Please design the swinging carrier for one pole's moving contacts in a 400 V air circuit breaker. Positions are from its pivot axis, contacts closed.

- Pivot: a 10 mm steel pin across a cell 71 mm wide. The cell's front wall is 48.5 mm ahead.
- Eight live copper fingers, 6 mm thick at 6.2 mm pitch, rock on a 10 mm pin 23 mm behind and 76 mm up. A 6 mm pin, 13 behind and 52 up, stops their lower ends.
- Sixteen springs, 5 mm outside, 3.2 mm inside and 25 mm long with the fingers at their stop, push on them 20 mm behind the pivot, in rows 96 and 108 mm up.
- A link 8 mm thick with a 16 mm eye turns on an 8 mm pin 16 mm ahead and 104 mm up. It swings the carrier 13.6 degrees forward to open.

An 80 kA fault pushes the fingers forward with half the pole's 15 kN loop force, 7.5 kN. Arcs burn just above. Quantity: 9,000 a year.

The carrier has to insulate live fingers beside an arc and pass their thrust to one central link. I press it in BMC, which insulates, stands heat and forms the spring seats in the same moulding. The cross holes are reamed afterwards.

- **Channel:** two cheeks, about 7.5 mm thick, hold the finger pin. The fault puts 7500/(2 x 7.4 x 10) = 51 MPa on their holes.
- **Back:** a spine 32 mm wide carries the link's pin and spreads its thrust to the cheeks. Pockets leave ribs about 7 mm wide, because BMC wants even walls.
- **Link slot:** 8.2 mm wide at its floor, so the link can't wander sideways.
- **Spring seats:** 3 mm pegs stand in grooves 3 mm deep and keep the springs in their rows.
- **Top front corner:** rounded to 9 mm. Left sharp, it would swing 49.6 mm ahead of the pivot and hit the cell's wall.
- **Pivot bosses:** they stand out to 69.8 mm, so only they can rub on the cell. The 10.1 mm bore runs freely on the pin.

The model, in CadQuery:

```python
"""Cage."""

import cadquery as cq

SIDES = (1, -1)  # right, left
DRAFT = 1
DOWEL_UNDER = 0.02
FINGER_PITCH = 6.2
FINGER_XS = [(k - 3.5) * FINGER_PITCH for k in range(8)]
CAGE_LINK, FINGER_STOP = (-16, 104), (13, 52)  # from the cage's pivot, closed
FINGER_PIVOT, FINGER_PIN_D = (23, 76), 10  # so high that a short circuit's loop force presses the tips on as hard as the current parts them
SPRING_ZS = (96, 108)
SPRING_SEATS = (-5, 20)


def mirrored(points):
    """A half outline and its mirror image about the second axis."""
    return [*points, *((-p[0], *p[1:]) for p in reversed(points))]


def cage_moulding():
    """A channel; its ribbed back takes the link's thrust out to the cheeks that hold the fingers' pin."""
    inner, floor = 4 * FINGER_PITCH, SPRING_SEATS[0]
    section = [(15.8, -25), (16, -16), (32.8, -11), (33, 0), (32.6, 35), (inner + 0.4, 35), (inner, -2)]
    # y, z and corner radius
    profile = [
        (-10, -9, 9), (7, -9, 7), (34, 60, 6), (34, 88, 6), (18, 115.6, 4),
        (0, 116, 0), (-9, 115.8, 0), (-24, 112, 9), (-24, 78, 8), (-10, 52, 8),
    ]

    cage = cq.Workplane("YZ").polyline([p[:2] for p in profile]).close().extrude(35, both=True)
    for y, z, r in profile:
        if r:
            cage = cage.edges("|X").edges(cq.selectors.NearestToPointSelector((0, y, z))).fillet(r)
    cage = cage.intersect(
        cq.Workplane("XY", origin=(0, 0, -10)).polyline(mirrored(section)).close().extrude(127)
    )

    # opening at the foot of the back
    cage = cage.cut(
        cq.Workplane("ZX", origin=(0, -11, 0))
        .moveTo(1, 0)
        .rect(26, 2 * inner + 1.2)
        .extrude(9, taper=DRAFT)
    )
    # link slot, and the recesses beside it
    cage = cage.cut(
        cq.Workplane("ZX", origin=(0, -25, 0))
        .moveTo(CAGE_LINK[1] + 3.6, 0)
        .rect(24.8, 8.7)
        .extrude(13, taper=DRAFT)
    )
    cage = cage.cut(
        cq.Workplane("ZX", origin=(0, -25, 0))
        .pushPoints([(CAGE_LINK[1], s * 25.05) for s in SIDES])
        .rect(9.4, 17.9)
        .extrude(13.5, taper=DRAFT)
    )
    # pockets between the ribs
    pockets = (
        cq.Sketch()
        .push([(72.5, 0)])
        .rect(37, 8.7)
        .reset()
        .push([(72.5, s * 18.25) for s in SIDES])
        .rect(37, 13.5)
        .reset()
        .vertices()
        .fillet(2)
    )
    cage = cage.cut(
        cq.Workplane("ZX", origin=(0, -25, 0)).placeSketch(pockets).extrude(17, taper=DRAFT)
    )

    # pivot bosses
    for s in SIDES:
        cage = cage.union(cq.Workplane("YZ", origin=(s * 32, 0, 0)).circle(8).extrude(s * 3))
    cage = cage.intersect(
        cq.Workplane("XY", origin=(0, 0, -10))
        .polyline(mirrored([(34.6, -25), (34.9, 0), (34.5, 35)]))
        .close()
        .extrude(127)
    )

    cage = cage.cut(
        cq.Workplane("YZ").moveTo(*CAGE_LINK).circle(16.6 / 2).extrude(4.1, both=True)
    )

    # spring seats and their pins
    cage = cage.cut(
        cq.Workplane("XZ", origin=(0, -2, 0))
        .pushPoints([(0, z) for z in SPRING_ZS])
        .rect(2 * inner - 0.6, 6)
        .extrude(-2 - floor, taper=DRAFT)
    )
    return cage.union(
        cq.Workplane("ZX", origin=(0, floor, 0))
        .pushPoints([(z, x) for x in FINGER_XS for z in SPRING_ZS])
        .circle(3 / 2)
        .extrude(3, taper=5)
    )


bores = (
    cq.Workplane("YZ")
    .circle(10.1 / 2)
    .moveTo(*FINGER_PIVOT)
    .circle((FINGER_PIN_D - DOWEL_UNDER) / 2)
    .moveTo(*FINGER_STOP)
    .circle(6 / 2)
    .moveTo(*CAGE_LINK)
    .circle(8 / 2)
    .extrude(36, both=True)
)

result = cage_moulding().cut(bores)
```
